The rear cabin of our survey boat needs a low wall at its front end, x = 838 mm from the bow. It braces the two sides of the formed ASA inner hull and parts the electronics from the middle of the boat. Heights are from the keel.

At that place the inner hull's sides stand 92 mm from the centreline at z = 161 and lean in by 4° going down. The floor is at z = 17 with a 10 mm round at its foot. From z = 150 up, the sides curve out into a flange. Leads cross above z = 165. Any bilge water must run past the wall to a probe further aft. The air is damp, and the only loads are knocks during service. We need 150 a year.

A flat plate does this, cut on the laser from 5 mm ASA. That is the inner hull's own plastic, so it bonds well, and the 5 mm edge gives the adhesive some width.

The sides follow the 4° lean: the plate is 182.5 mm wide at its top. I stop it at z = 150, just where the walls begin to curve outward. Higher up its straight edges would leave the wall, and the leads need the room anyway.

Both lower corners are cut off, 12 mm up and 12 mm in. That clears the 10 mm round of the floor and leaves about 4.5 mm at each side for bilge water to pass. There are no holes: nothing is mounted on this wall.

The model, in build123d:

```python
"""Rear bulkhead, drawn lying flat: x runs across the boat from its centreline, y is the height from the keel, and z runs aft from the front face, 838 mm from the bow."""

import math
from build123d import *

WALL = 3
LINER_WALL = 2  # the second hull; a ribbed foam core ties the two together and parts the room between them into sealed cells
SEAM_Z = 161  # underside of the deck's flange, bonded watertight; the boat draws 97 unladen and 169 at full payload, with the hatches' rims 87 above the water
CORE_T = 12  # between the bottom and the liner's floor
LINER_PLAN = (262, [], [(262, 132, 35), (520, 150, 300), (740, 150, 35), (825, 92, 30), (1095, 92, 35)])
LINER_DRAFT, FLOOR_Z = 4, WALL + CORE_T + LINER_WALL
BULKHEAD_T = 5
BULKHEAD_TOP = 150


def rad(degrees):
    return math.radians(degrees)


def tan(degrees):
    return math.tan(rad(degrees))


half = LINER_PLAN[2][-1][1]

def side(z):
    return half - (SEAM_Z - z) * tan(LINER_DRAFT), z
edge = [(side(FLOOR_Z)[0] - 12, FLOOR_Z), side(FLOOR_Z + 12), side(BULKHEAD_TOP)]
with BuildPart() as wall:
    with BuildSketch():
        Polygon(*edge, *[(-y, z) for y, z in edge[::-1]], align=None)
    extrude(amount=BULKHEAD_T)

result = wall.part
```
